- Keeps fingers out of the nip between a travelling pinion and its fixed rack, under the carriage of a robot track. Speed 0.6 m/s.
- Datum: pinion axis, with z = 0 at the carriage plate's flat underside. Travel is along x; the rack is on the -y side.
- Plate: two M5 threads at x = 0, y = ±41.
- Gearbox nose: Ø60, down to z = -29. It shifts up to 1.7 mm when the mesh is set.
- Pinion: Ø78 over its teeth, z = -50 to -78. The set screw in its Ø50 hub is reached along x at z = -41.
- Rack: tooth tips at y = -33. The lip of its cover ends at y = -28 and lies at z = -45 to -47. The rack's underside is at z = -80, and the bed under it ends at y = -38.
- Behind the pinion the track's centre cover has an upturned edge at y = 48, up to z = -77.
- The carriage is set down 14 mm behind its place and slid to the rack 1.5 mm high.
- A felt wheel's rim stands at x = -80.
- Weld spatter and grease about. 100 a year.

The nip opens on both sides of the pinion along the travel, but a channel with one leg on each side doesn't keep fingers out. It is open at the back, where the teeth turn 2 mm inside its edge, and also below and above the rack's cover; a finger can reach the nip over or under the teeth. So the guard is a tray that hangs under the plate, with a floor and four walls, open only where the rack and its cover run. I cut it from 2 mm DC01 by laser, bend it six times and zinc it; no tool is needed for 100 a year.

It is 92 mm wide outside and 88 inside, which leaves 5 mm beside the pinion's teeth, and as much behind and below them. When the mesh is set, at least 3.3 mm of that remains. Towards the rack the legs end at y = -30, 3 mm from the tooth tips, and they are cut out round the cover's lip with 3 mm to spare. The front wall ends 3 mm above the cover. The floor runs on under the rack's teeth to y = -35, 3 mm below them and 3 mm from the bed. Front and back walls end 4 mm under the plate. ISO 13857 lets a slot of 4 mm stand 2 mm from the danger, and every slot here is further from the teeth than that.

As the carriage slides to the rack 1.5 mm high, the floor passes 1.5 mm under the rack and the legs 1.5 mm under the cover's lip. Where the carriage is set down, 14 mm further back, the tray would strike the centre cover's edge. I ask that cover's designer to end the edge 9 mm lower, at z = -86; the tray then passes 2.5 mm above it.

Gearbox and pinion go on first, and the guard comes up over them from below. The plate's two threads then lie above the pinion's rim, where no key reaches them. I ask the plate's designer for two more M5 threads, 10 mm deep, at x = ±58, y = 0. The legs' tops turn outward to x = ±68 to take the two screws, with about 7 mm of metal on either side of each hole. An 8 mm hole in one leg at z = -41 lets a key reach the set screw with the guard in place. The teeth begin 7 mm from it; ISO 13857 asks for 5 mm behind a round hole of that size.

CAD program (FreeCAD, mm):

```python
"""Pinion guard."""

import math
import FreeCAD as App
import Part
from FreeCAD import Vector

X, Y, Z = Vector(1, 0, 0), Vector(0, 1, 0), Vector(0, 0, 1)
CLEAR = {3: 3.4, 4: 4.5, 5: 5.5, 6: 6.6, 8: 9, 10: 11, 12: 13.5, 16: 18}
COVER_T = 2
XY = App.Rotation()
XZ = App.Rotation(X, 90)  # looks along -y
YZ = App.Rotation(Vector(1, 1, 1), 120)  # looks along x


def outline(corners):
    """A face through corners (u, v) or (u, v, radius), counter-clockwise."""
    spots, runs = [Vector(c[0], c[1], 0) for c in corners], []
    for k, corner in enumerate(corners):
        p = spots[k]
        if len(corner) == 2:
            runs.append([p])
        else:
            r = corner[2]
            back, ahead = (spots[k - 1] - p).normalize(), (spots[(k + 1) % len(spots)] - p).normalize()
            half, middle = back.getAngle(ahead) / 2, (back + ahead).normalize()
            runs.append([p + back * (r / math.tan(half)), p + middle * (r / math.sin(half) - r), p + ahead * (r / math.tan(half))])
    edges = []
    for run, after in zip(runs, runs[1:] + runs[:1]):
        if len(run) == 3:
            edges.append(Part.Arc(*run).toShape())
        edges.append(Part.makeLine(run[-1], after[0]))
    return Part.Face(Part.Wire(edges))


def folded(path, t, base, rotation, length):
    """Sheet bent along path, which is its outer face, turning left; the inner radius is t."""
    spots = [Vector(u, v, 0) for u, v in path]
    lefts = [Z.cross(b - a).normalize() for a, b in zip(spots, spots[1:])]
    inner = [spots[0] + lefts[0] * t]
    for p, a, b in zip(spots[1:], lefts, lefts[1:]):
        inner.append(p + (a + b) * (t / (1 + a.dot(b))))
    inner.append(spots[-1] + lefts[-1] * t)

    def corners(points, r):
        return [(p.x, p.y, r) if 0 < k < len(points) - 1 else (p.x, p.y) for k, p in enumerate(points)]

    sheet = outline(corners(spots, 2 * t) + corners(inner, t)[::-1]).extrude(Z * length)
    return sheet.transformed(App.Placement(base, rotation).toMatrix())


GUARD_SCREWS = [X * (side * 58) for side in (-1, 1)]
GUARD_FLOOR = -85  # its underside
RACK_ROOM = [(-48, -87), (-30, -87), (-30, -50), (-25, -50), (-25, -42), (-48, -42)]  # (y, z), for the rack and its cover's lip

# a tray round the track pinion, open only to the rack
legs = [(-46, -20), (-46, GUARD_FLOOR), (46, GUARD_FLOOR), (46, -20)]  # with the floor between them
tray = [
    folded(path, COVER_T, Y * 41, XZ, 82)
    for path in (legs, [(68, 0), (44, 0), (44, -20)], [(-44, -20), (-44, 0), (-68, 0)])  # and their flanges under the plate
]
guard = tray[0].multiFuse(tray[1:]).removeSplitter()

room = [Vector(-50, y, z) for y, z in RACK_ROOM]
guard = guard.cut(Part.Face(Part.makePolygon(room + room[:1])).extrude(X * 100))

guard = guard.multiFuse([
    Part.makeBox(80, 5, COVER_T, Vector(-40, -35, GUARD_FLOOR)),  # the floor runs on under the rack's teeth
    folded([(41, GUARD_FLOOR), (46, GUARD_FLOOR), (46, -4)], COVER_T, X * -41.5, YZ, 83),  # back wall
    folded([(-46, -46), (46, -46), (46, -41)], COVER_T, Z * -42, XY, 38),  # front wall, above the rack's cover
]).removeSplitter()

for p in GUARD_SCREWS:
    guard = guard.cut(Part.makeCylinder(CLEAR[5] / 2, COVER_T, p, Vector(0, 0, -1)))
guard = guard.cut(Part.makeCylinder(8 / 2, COVER_T, Vector(46, 0, -41), Vector(-1, 0, 0)))  # for the set screw's key

result = guard
Part.show(result)
```
